A 2 mm probe pierces blood tubes. This part rides down ahead of it, lands on the cap, centres it, guides the probe, and keeps the tube seated while the probe pulls out with up to 20 N. It must also wash the probe's outside on the way up.

Datum: probe axis and the part's underside; x right, y back.

- Caps are 16 mm wide. Neighbouring tubes, perhaps taller, stand 20 mm to each side.
- Two 5 mm rods with M4 ends, 8 mm long, hold the part from above at x ±8, y −15. A spring on the left one pushes with 27 to 41 N.
- When raised, the lift's plate is 13 mm above the underside, with a 13 mm hole round the probe.
- Two steel capillaries, 1.6 mm outside, bring wash and suck it off; each stands out 6 mm and carries a soft tube. At the dilution well the tube row is 40 mm in front of the axis.

One per analyzer, 1,000 a year.

Steel slides through this part thousands of times and wash runs in it, so it is milled from acetal. Cap recess, wash chamber, guide and rod threads are cut in one set-up, so the first three share an axis.

A cone narrows from 20 to 15 mm and centres the 16 mm cap. The nose is 23 mm wide, which clears neighbouring caps by 0.5 mm. The plate is 10 mm thick. A boss 8 mm wide rises to 14 mm, into the hole above, and holds a 2.1 mm guide with a funnel.

Under the guide lies a 3 mm chamber. Wash enters low, at 4.8 mm, and is sucked off high, at 8 mm, so the shank is clean before it reaches the guide. The capillaries press into 1.55 mm holes.

Straight forward, they would end 27.5 mm from the axis with caps starting at 32 mm, too close for a tube to bend. Their face is turned 50° to the right instead.

CAD program (CadQuery, mm):

```python
"""Hold-down. Rides down with the probe, lands on the cap and centres it, and keeps the tube seated while the probe comes out.
On its way up the probe is washed in the rinse chamber before it reaches the guide, which the air that is sucked in keeps dry."""

import math
import cadquery as cq

PROBE_OFF = 35
PROBE_D = 2
HOLD_DOWN_T = 10
HOLD_DOWN_BOSS = (8, 14)
CAP_RECESS, PROBE_GUIDE, FUNNEL = (15, 3, 2.5), PROBE_D + 0.1, 2  # diameter, depth, and the cone that centres a cap; the probe parks above the guide's funnel
RINSE_CHAMBER, RINSE_PORTS_Z = (3, 9), (4.8, 8)  # diameter and top, under the guide; wash comes in low and is sucked off high
NIPPLE_PRESS = 1.55
HOLD_DOWN_FRONT = -21.5
RINSE_ANGLE, RINSE_LAND = 50, 4  # the ports face right of the front, so that their hoses stay behind the rack's tubes at the dilution well; their face runs on this far beside them
PICK_UP_AT = (8, -50)
SPRING_ROD_AT = (-8, -50)

STEM_THREAD = (4, 0.7)

nose, wide = 11.5, 14.5  # the nose passes between taller tubes
half = [(nose, nose, 11), (nose, -5, 8), (wide, -10, 4), (wide, HOLD_DOWN_FRONT, 6)]
turn = math.radians(RINSE_ANGLE)
land = (
    RINSE_LAND * math.cos(turn) - HOLD_DOWN_FRONT * math.sin(turn),
    RINSE_LAND * math.sin(turn) + HOLD_DOWN_FRONT * math.cos(turn),
)
ports_face = [(*land, 2), (-HOLD_DOWN_FRONT * math.tan(turn / 2), HOLD_DOWN_FRONT, 6)]
corners = half[:2] + ports_face + [(-x, *rest) for x, *rest in half[::-1]]  # x, y, radius

foot = cq.Workplane("XY").polyline([(x, y) for x, y, _ in corners]).close().extrude(HOLD_DOWN_T)
for x, y, radius in corners:
    foot = foot.edges(cq.selectors.NearestToPointSelector((x, y, HOLD_DOWN_T / 2))).fillet(radius)

foot = foot.union(cq.Workplane("XY").circle(HOLD_DOWN_BOSS[0] / 2).extrude(HOLD_DOWN_BOSS[1]))

# cap recess with its cone, and the rinse chamber above it
cap_d, cap_depth, cap_lead = CAP_RECESS
chamber_d, chamber_top = RINSE_CHAMBER
recess = (
    cq.Workplane("XZ")
    .polyline([
        (0, 0),
        (cap_d / 2 + cap_lead, 0),
        (cap_d / 2, cap_lead),
        (cap_d / 2, cap_depth),
        (chamber_d / 2, cap_depth),
        (chamber_d / 2, chamber_top),
        (0, chamber_top),
    ])
    .close()
    .revolve(360, (0, 0), (0, 1))
)
foot = foot.cut(recess)

# probe guide with its funnel
foot = foot.faces(">Z").workplane(origin=(0, 0, 0)).cskHole(PROBE_GUIDE, PROBE_GUIDE + 2 * FUNNEL, 90)

rinse_ports = (
    cq.Workplane("XZ")
    .transformed(rotate=(0, RINSE_ANGLE, 0))
    .pushPoints([(0, z) for z in RINSE_PORTS_Z])
    .circle(NIPPLE_PRESS / 2)
    .extrude(-HOLD_DOWN_FRONT)
)
stems = (
    cq.Workplane("XY")
    .pushPoints([(x, y + PROBE_OFF) for x, y in (PICK_UP_AT, SPRING_ROD_AT)])
    .circle(STEM_THREAD[0] / 2)
    .extrude(HOLD_DOWN_T)
)
foot = foot.cut(rinse_ports).cut(stems)

result = foot
```
